A tension spring holds a rocking link against its cam in a bonding machine. It hangs between two equal posts, one on the link and one on the frame.

Measured from the flat seat on which each post stands:
- The spring's axis lies 9 mm out. The spring is 6 mm in diameter, with hooks of 0.6 mm wire.
- Between the posts, a sensor block stands 5 mm proud of the seats, right beside the spring. They must not touch.
- The link is 8 mm thick, with an M4 thread right through; nothing may stand out behind it. The frame's M4 thread is 10 mm deep.
- Pull: up to 8 N, square to the post, changing with each bond as the link rocks 2.9°.
- The hook must not slip off.
- Dry indoor air.
- Quantity: two per machine, 400 a year.

Each post is a small cantilever with a groove for the hook, turned and threaded in one piece from 303 stainless bar. That steel cuts well and needs no plating, which the hook would wear through.

- **Reach:** the groove runs from 8.5 to 9.5 mm, so its middle lies at 9 mm. There the spring clears the sensor block by 9 - 3 - 5 = 1 mm. In a plain groove from shoulder to shoulder the hook could slide (7 - 0.6) / 2 = 3.2 mm toward the seat, 2.2 mm more than the gap, and the spring would touch the block. So a 4 mm collar, 1 mm wide, stands on each side of the hook: it shifts (1 - 0.6) / 2 = 0.2 mm at most, and 0.8 mm of the gap remains. The 0.5 mm steps hold the taut hook by more than half its wire. The spring must be hooked on between the collars, not beside them. The 6 mm shoulders must stay 7 mm apart: the hook is only 6 - 2 x 0.6 = 4.8 mm wide inside, so closer shoulders would foul the spring's coils as it is hooked on. The collars end 1.5 mm from the groove's middle, and so stay within the coils' bore, 2.4 mm in radius.
- **Groove:** 3 mm in diameter between the collars, and again between them and the 6 mm shoulders. The shoulders' 1.5 mm step is more than twice the hook's wire, so the hook stays on.
- **Thread:** M4, 7 mm long with its relief, so it ends 1 mm inside the 8 mm link. The 6 mm shoulder seats on the face.

The weakest place is the 3 mm relief behind the shoulder. At the hook's outermost place, 8 N x 10.3 mm = 82 N mm over 2.65 mm³ gives 31 MPa, far below yield.

The part in build123d (millimetres):

```python
"""Spring post."""

import math
from functools import cache
from build123d import *

ADD = Mode.ADD
PITCHES = {1.6: 0.35, 2: 0.4, 2.5: 0.45, 3: 0.5, 4: 0.7, 5: 0.8, 6: 1, 8: 1.25}
RELIEFS = {0.4: 0.9, 0.5: 0.9, 0.7: 1.1, 0.8: 1.3, 1: 1.5, 1.5: 3}  # pitch -> width of the groove at a thread's end


def outline(corners, plane=Plane.XY):
    """A sketch through corners (u, v) or (u, v, radius)."""
    with BuildSketch(plane) as sketch:
        with BuildLine():
            Polyline(*[c[:2] for c in corners], close=True)
        make_face()
        for corner in corners:
            if corner[2:] and corner[2]:
                fillet(sketch.vertices().sort_by_distance((*corner[:2], 0))[0], corner[2])
    return sketch.sketch


def turn(profile, bore=0, mode=ADD, frame=Location()):
    """Revolves an outer profile of (diameter, z) or (diameter, z, radius) about z; with bore=None the profile is closed in itself."""
    corners = [(p[0] / 2, *p[1:]) for p in profile]
    if bore is not None:
        corners += [(bore / 2, p[1]) for p in (profile[-1], profile[0]) if p[0] != bore]
    return revolve(outline(corners, Plane(frame * Location(Plane.XZ))), Axis(frame.position, Plane(frame).z_dir), mode=mode)


def steps(start, *lengths):
    """The profile of a stepped shaft: (diameter, z at its end) in turn."""
    ends = [start] + [z for _, z in lengths]
    return [(d, z) for k, (d, _) in enumerate(lengths) for z in ends[k:k + 2]]


def stud(d, tip, shoulder, pitch=None):
    """The profile of a male thread, from its chamfered tip to the relief at its shoulder."""
    pitch, way = pitch or PITCHES[d], math.copysign(1, shoulder - tip)
    root, relief = round(d - 1.4 * pitch, 1), shoulder - way * RELIEFS[pitch]
    return [(root, tip), (d, tip + way * (d - root) / 2), (d, relief), (root, relief), (root, shoulder)]


@cache
def make_spring_post():
    """Two collars keep the spring's hook in the middle, clear of the sensor block."""
    with BuildPart() as post:
        turn(stud(4, -7, 0) + steps(0, (6, 5.5), (3, 7.5), (4, 8.5), (3, 9.5), (4, 10.5), (3, 12.5), (6, 14)))
    return post.part


result = make_spring_post()
```
